- Closes the charging socket's well under a pool robot. The user pulls it before every charge, often with wet fingers, and must not lose it.
- Datum: the robot's flat underside around the well, 12 above the pool's floor. Sizes in mm.
- Well: 13.2 across at its mouth, 13.0 at its ceiling, 8 deep. The socket's flange fills the last 2.
- Anchor: a 2.9 screw with a 9 mm washer, 27 from the well's centre.
- Depth: 3 m of water, 0.03 MPa.
- Grit and chlorinated water; several hundred openings.
- One per robot, 50,000 a year.

It has to seal by its own stretch, since there is no thread or catch. The body is a hollow silicone cup 13.9 mm across, so it is pressed in by 0.7 to 0.9 mm on the diameter. Its 2.4 mm wall gives way enough to be pushed in by thumb. It reaches 5.5 mm into the well and stops half a millimetre short of the socket's flange. The end is chamfered to find the hole.

A flange 2 mm thick rests on the underside and sets the depth. The water pushes it further home.

The tether is part of the same moulding, 4 mm wide, with an eye under the washer, so the plug hangs beside the socket. Opposite it, a tab 10 mm long slopes 4 mm away from the surface, and a fingertip gets behind it. It stands 6 mm out, half the room above the floor. The mould parts at the flange, away from the sealing band.

CAD program (CadQuery, mm):

```python
"""Socket plug. It is pushed into the well of the charging socket. Its tether lies toward +x; the tab opposite stands off the pod, for a finger."""

import cadquery as cq

RIB = 2.0
SMALL_HOLE = 3.2
BOWL_Z = 12.0  # the underside of bowl and pod
JACK_WELL_D = 13.0
POD_WELL_Z = 20.0
PLUG_PRESS = 0.45
TETHER_L = 27.0
TETHER_W = 4.0
PULL_TAB_L = 10.0
PULL_TAB_RISE = 4.0
WASHER_D = 9.0


def turned(*points):
    """The solid that a half section of (radius, height) points sweeps about z."""
    return cq.Workplane("XZ").polyline(points).close().revolve(360, (0, 0), (0, 1))


r, top = JACK_WELL_D / 2 + PLUG_PRESS, POD_WELL_Z - 2.5
rim, end = -r - RIB, -r - RIB - PULL_TAB_L

plate = cq.Workplane("XY", origin=(0, 0, BOWL_Z))
tether = plate.center(TETHER_L / 2, 0).rect(TETHER_L, TETHER_W).extrude(-RIB)
washer = plate.center(TETHER_L, 0).circle(WASHER_D / 2).extrude(-RIB)
hole = plate.center(TETHER_L, 0).circle(SMALL_HOLE / 2).extrude(-RIB)
tab = (
    cq.Workplane("XZ")
    .polyline([(x, BOWL_Z - drop) for x, drop in ((-r, 0), (rim, 0), (end, PULL_TAB_RISE), (end, PULL_TAB_RISE + RIB), (rim, RIB), (-r, RIB))])
    .close()
    .extrude(TETHER_W, both=True)
)

part = (
    plate.circle(-rim)
    .extrude(-RIB)
    .union(tether)
    .union(washer)
    .cut(hole)
    .union(tab)
    .union(turned((r - 2.4, BOWL_Z), (r, BOWL_Z), (r, top - 0.8), (r - 0.8, top), (r - 2.4, top)))
)

result = part
```
